The last drive of a robot wrist, motor and reducer, is built on this piece at the bench and slid into the wrist housing as one unit. Datum: wrist centre, x towards the tool, z up.
- Housing: 81 wide and 80 high, face at x 53, bore 66 back to x 45.9, four M4 at y, z ±32. O-rings sit at both ends of the bore.
- Housing grease holes enter the bore at x 49.5, one 27° from up towards −y, the other opposite.
- Motor: face at x 46, pilot 30, four M3 on 46 at 45°.
- Reducer: seat at x 54.5, 62 across, eight M3 on 56, grease inside radius 20.
- The turning tool flange starts at x 78.
- Loads: 14 N m bending, 23 N m twist. Coolant mist.
- 300 a year.

Almost every face here is a fit or a seal, and grease runs through the metal. A casting would need machining all over and could leak through pores, so I mill it from a 6061 block, tumble it, and paint only the outside, with the fits, seal faces, threads and grease holes masked.

An 8 mm square plate bolts to the housing. Behind it a 65.86 mm spigot enters the bore, with a 2 mm chamfer at its end to hold the rear O-ring. In front, a 78 mm round collar shields the reducer and stops 1 mm short of the flange.

The 8.5 mm floor between motor and reducer does several jobs. It has the motor's pilot bore and O-ring groove, the reducer's threads right through, and blind motor threads. The reducer's screws go in with thread locker, which also stops coolant from following their threads to the motor. Two 2 mm drillings run inward through it from the spigot and meet 3 mm ports at radius 18, one for grease in and one for grease out.

CAD program (build123d, mm):

```python
"""Wrist nose."""

import math
from collections import namedtuple
from build123d import *

X, Y, Z = Vector(1, 0, 0), Vector(0, 1, 0), Vector(0, 0, 1)
RIGHT, LEFT = -1, 1
SIDES = (RIGHT, LEFT)
LEAD_IN = 0.5
REAMER_ROOM = 0.5
WIDE_PLAY = 0.14
PITCH = {3: 0.5, 4: 0.7, 5: 0.8, 6: 1, 8: 1.25, 10: 1.5, 12: 1.75, 24: 1.5}
CLEAR = {3: 3.4, 4: 4.5, 5: 5.5, 6: 6.6, 8: 9, 10: 11, 12: 14}
Bolts = namedtuple("Bolts", "circle count size start", defaults=(0,))
Key = namedtuple("Key", "width length sunk middle")  # DIN 6885 A; a motor comes with its key
Servo = namedtuple("Servo", "name square length pilot bolts shaft reach flange key")
SERVO_40L = Servo("Servo 40L", 40, 102, 30, Bolts(46, 4, 3, 45), 8, 25, 5, Key(3, 14, 1.8, 16.5))
SERVO_40 = SERVO_40L._replace(name="Servo 40", length=90, key=None)
Cup = namedtuple("Cup", "outside flange nose housing length gear cam cup output centre bolts output_bolts pin output_pin shaft tip", defaults=(0,))
J6_GEAR = Cup(62, 10.5, 49, 21.5, 26.5, 42, (1.5, 9.5), 12.5, 40, 11, Bolts(56, 8, 3), Bolts(17, 4, 4), None, Bolts(30, 1, 4), SERVO_40.shaft, 16.5)
O_RING = 1.5
O_RING_WIDTH = 2
O_RING_DEPTH = 1.1
FACE_RING = {"J2 motor": 73, "J4 port": 4, "J6 motor": 33, "J6 seat": 45}  # bores of the O-rings that lie in a face
Flat = namedtuple("Flat", "name at way length width depth radius turn", defaults=(0, 0))
Seat = namedtuple("Seat", "name at way diameter depth cored lead_in through", defaults=(0, LEAD_IN, False))
Holes = namedtuple("Holes", "name points way diameter depth kind through pitch", defaults=("drill", False, None))
Track = namedtuple("Track", "name at way radius width depth start end")
Boss = namedtuple("Boss", "name at way diameter depth spare")
Groove = namedtuple("Groove", "name at way diameter width depth")
Rebate = namedtuple("Rebate", "name floor way outline inset depth")


def facing(at, way):
    """The plane at a point that looks along way."""
    return Plane(at, x_dir=Y if abs(way.X) > 0.5 else X - way * way.X, z_dir=way)


def polar(radius, angle):
    return radius * math.cos(math.radians(angle)), radius * math.sin(math.radians(angle))


def ring(bolts, at=(0, 0, 0), way=Z):
    return [facing(at, way).from_local_coords(polar(bolts.circle / 2, bolts.start + k * 360 / bolts.count)) for k in range(bolts.count)]


def corners(u, v):
    return [(u, v), (-u, v), (-u, -v), (u, -v)]


def tapped(name, points, way, size, depth, through=False, pitch=None):
    return Holes(name, points, way, size, depth, "tap", through, pitch or PITCH[size])


def clearance(name, points, way, size, depth):
    return Holes(name, points, way, CLEAR[size], depth, "drill", True)


def face_groove(bore, at, way):
    return Groove("O-ring groove", at, way, bore + O_RING, O_RING_WIDTH, O_RING_DEPTH)


def track_arcs(track):
    """Start, middle and end of the four arcs round a track, anticlockwise."""
    r, angles = track.width / 2, (track.start, (track.start + track.end) / 2, track.end)
    outer, inner = ([Vector(polar(track.radius + side * r, angle)) for angle in angles] for side in (1, -1))
    first, last = (Vector(polar(track.radius, angle)) + Vector(polar(r, angle + turn)) for angle, turn in ((track.start, -90), (track.end, 90)))
    return [outer, (outer[2], last, inner[2]), inner[::-1], (inner[0], first, outer[0])]


def half_section(points):
    """The face that is revolved about z, from (radius, z) corners."""
    return Face(Wire.make_polygon([(r, 0, z) for r, z in points]))


def band(inner, outer, low, high):
    return (inner, low), (outer, low), (outer, high), (inner, high)


def cutters(feature):
    """What one machined feature takes away."""
    if isinstance(feature, Flat):
        floor = Face.make_rect(feature.length, feature.width)
        floor = floor.fillet_2d(feature.radius, floor.vertices()) if feature.radius else floor
        return [Solid.extrude(facing(feature.at, feature.way) * floor.rotate(Axis.Z, feature.turn), feature.way * feature.depth)]
    if isinstance(feature, Track):
        floor = Face(Wire([Edge.make_three_point_arc(*arc) for arc in track_arcs(feature)]))
        return [Solid.extrude(facing(feature.at, feature.way) * floor, feature.way * feature.depth)]
    if isinstance(feature, Rebate):
        return [Solid.extrude(across(feature.floor) * outline(feature.outline, feature.inset), feature.way * feature.depth)]
    r, depth = feature.diameter / 2, feature.depth
    if isinstance(feature, Boss):
        section, points = band(r, r + feature.spare, 0, depth), [feature.at]
    elif isinstance(feature, Groove):
        section, points = band(r - feature.width / 2, r + feature.width / 2, -depth, 0), [feature.at]
    elif isinstance(feature, Seat):
        mouth = [(r, depth - feature.lead_in), (r + feature.lead_in, depth)] if feature.lead_in else [(r, depth)]
        section, points = [(0, 0), (r, 0), *mouth, (0, depth)], [feature.at]
    elif feature.through or feature.kind == "counterbore":
        section, points = [(0, 0), (r, 0), (r, -depth), (0, -depth)], feature.points
    elif feature.kind == "flat ream":
        section, points = [(0, 0), (r, 0), (r, -depth), (r - 0.1, -depth), (r - 0.1, -depth - REAMER_ROOM), (0, -depth - REAMER_ROOM)], feature.points
    elif feature.kind == "drill":
        section, points = [(0, 0), (r, 0), (r, -depth), (0, -depth - 0.6 * r)], feature.points
    else:
        pilot, end = (r - feature.pitch / 2, depth + 2 * feature.pitch) if feature.kind == "tap" else (r - 0.1, depth + 1)
        section, points = [(0, 0), (r, 0), (r, -depth), (pilot, -depth), (pilot, -end), (0, -end - 0.6 * pilot)], feature.points
    tool = Solid.revolve(half_section(section), 360, Axis.Z)
    return [facing(point, feature.way) * tool for point in points]


def machine(*features):
    for feature in features:
        add(cutters(feature), mode=Mode.SUBTRACT)


def outline(circles, inset=0):
    """The face bounded by arcs (u, v, radius) and their tangents, anticlockwise; a negative radius is a hollow."""
    circles = [(Vector(u, v), r - inset) for u, v, r in circles]
    normals = []
    for (a, ra), (b, rb) in zip(circles, circles[1:] + circles[:1]):
        along, lean = (b - a).normalized(), (ra - rb) / (b - a).length
        normals.append(along * lean + along.cross(Z) * math.sqrt(max(round(1 - lean ** 2, 12), 0)))
    rim = []
    for k, (centre, r) in enumerate(circles):
        onward, onward_r = circles[(k + 1) % len(circles)]
        rim.append(Edge.make_tangent_arc(centre + normals[k - 1] * r, Z.cross(normals[k - 1]), centre + normals[k] * r))
        start, end = centre + normals[k] * r, onward + normals[k] * onward_r
        if (end - start).length > 0.001:
            rim.append(Edge.make_line(start, end))
    return Face(Wire(rim))


def oblong(u0, u1, v0, v1, r):
    return [(u1 - r, v1 - r, r), (u0 + r, v1 - r, r), (u0 + r, v0 + r, r), (u1 - r, v0 + r, r)]


def across(y):
    return Plane.XZ.offset(-y)


def rod(at, way, diameter, length, draft=0):
    if draft:
        return Solid.make_cone(diameter / 2, diameter / 2 - length * draft, length, facing(at, way))
    return Solid.make_cylinder(diameter / 2, length, facing(at, way))


NOSE_HALF = 40
NOSE_START = 53
NOSE_PLATE = 8
NOSE_END = 77
NOSE_SPIGOT = 66
J6_MOTOR_FACE = 46
NOSE_SCREWS = corners(32, 32)
NIPPLE = (49.5, -15)
J6_SEAT = NOSE_START + 1.5
O_RING_CORNER = 2
J6_GEAR_TAPS = tapped("J6 reducer screws", ring(J6_GEAR.bolts, (J6_SEAT, 0, 0), X), X, 3, J6_SEAT - J6_MOTOR_FACE, True)
J6_MOTOR_TAPS = tapped("J6 motor screws", ring(SERVO_40.bolts, (J6_MOTOR_FACE, 0, 0), X), -X, 3, 5.8)
NOSE_OUTLINE, NOSE_ROUND = oblong(-NOSE_HALF, NOSE_HALF, -NOSE_HALF, NOSE_HALF, 2), 78
GREASE_WAY, GREASE_RADIUS = Z.rotate(Axis.X, math.degrees(math.asin(-2 * NIPPLE[1] / NOSE_SPIGOT))), 18
GREASE_DRILLINGS = [Holes("grease way", [X * NIPPLE[0] + GREASE_WAY * up * NOSE_SPIGOT / 2], GREASE_WAY * up, 2, NOSE_SPIGOT / 2 - GREASE_RADIUS) for up in SIDES]
NOSE_CUTS = [
    Holes("grease ports", [X * J6_SEAT + GREASE_WAY * up * GREASE_RADIUS for up in SIDES], X, 3, J6_SEAT - NIPPLE[0]),
    Seat("J6 reducer seat", (J6_SEAT, 0, 0), X, J6_GEAR.outside, NOSE_END - J6_SEAT),
    Seat("J6 motor pilot", (J6_MOTOR_FACE, 0, 0), X, SERVO_40.pilot, J6_SEAT - J6_MOTOR_FACE, through=True),
    J6_GEAR_TAPS, J6_MOTOR_TAPS, face_groove(FACE_RING["J6 motor"], (J6_MOTOR_FACE, 0, 0), -X),
    clearance("nose screws", [(NOSE_START + NOSE_PLATE, y, z) for y, z in NOSE_SCREWS], X, 4, NOSE_PLATE)]

with BuildPart() as part:
    extrude(Plane.YZ.offset(NOSE_START) * outline(NOSE_OUTLINE), NOSE_PLATE, dir=X)
    add([rod((NOSE_START, 0, 0), X, NOSE_ROUND, NOSE_END - NOSE_START), rod((J6_MOTOR_FACE, 0, 0), X, NOSE_SPIGOT - WIDE_PLAY, NOSE_START - J6_MOTOR_FACE)])
    chamfer(part.edges().group_by(Axis.X)[0], O_RING_CORNER)
    machine(*NOSE_CUTS, *GREASE_DRILLINGS)

result = part.part
```
